Please design the catch that holds one end of a control panel behind its window. The panel's other end is screwed. For removal that end swings out 5° and the panel is then drawn 9 mm away from the catch.

Datum: x = 0 at the window's edge, positive away from the opening; z = 0 on the panel's face, positive toward the operator.

- The panel's tongue is 1.5 mm thick, lies behind z = 0 and reaches x = 6.
- A steel rim, x 0 to 2, stands from z = 0 to the back of the front sheet at z = 10. The tongue bears on the rim from behind.
- The catch is fixed to the rim for good.

A button pressed beside it pushes the panel inward with 8 N. Two catches serve each panel, so 120 a year.

A hook cut from flat plate does this without a bend or a screw. I use 4 mm S235, laser-cut, because it welds readily to the steel rim.

The upper arm, 5 mm high, butts against the rim's outer face and the back of the front sheet, and is welded to the rim. The lower arm, 8 mm deep, passes behind the tongue and on to x = −2, so it supports the panel just inside the window as well. It stands 1.9 mm behind the panel's face, which leaves the 1.5 mm tongue 0.4 mm of play.

When the far end swings out, the tongue's tip dips inward. The lower arm therefore falls away at 5° from the window's edge, to 2.95 mm at the root. The jaw is 12 mm deep for a tongue of 6 mm, so the tip never touches the web, which is 8 mm wide.

CAD program (OpenSCAD, mm):

```openscad
// Panel keeper. Holds the panel's tongue against the rim, and is relieved for its swing; x = 0 at the window's edge, z = 0 on the panel's face

$fn = 96;

RIM_T = 2;
RIM_H = 10;
PANEL_TONGUE = 6;
KEEPER_T = 4;
KEEPER_W = 8;
KEEPER_SLOT = 1.9;
PANEL_SWING = 5;

stem = 2 * PANEL_TONGUE;
relief = KEEPER_SLOT + stem * tan(PANEL_SWING);
back = KEEPER_SLOT + KEEPER_W;

module keeper() {
    rotate([90, 0, 0])
        linear_extrude(height = KEEPER_T, center = true)
            polygon([
                [RIM_T, RIM_H],
                [RIM_T, RIM_H / 2],
                [stem, RIM_H / 2],
                [stem, -relief],
                [0, -KEEPER_SLOT],
                [-RIM_T, -KEEPER_SLOT],
                [-RIM_T, -back],
                [stem + KEEPER_W, -back],
                [stem + KEEPER_W, RIM_H]
            ]);
}

keeper();
```
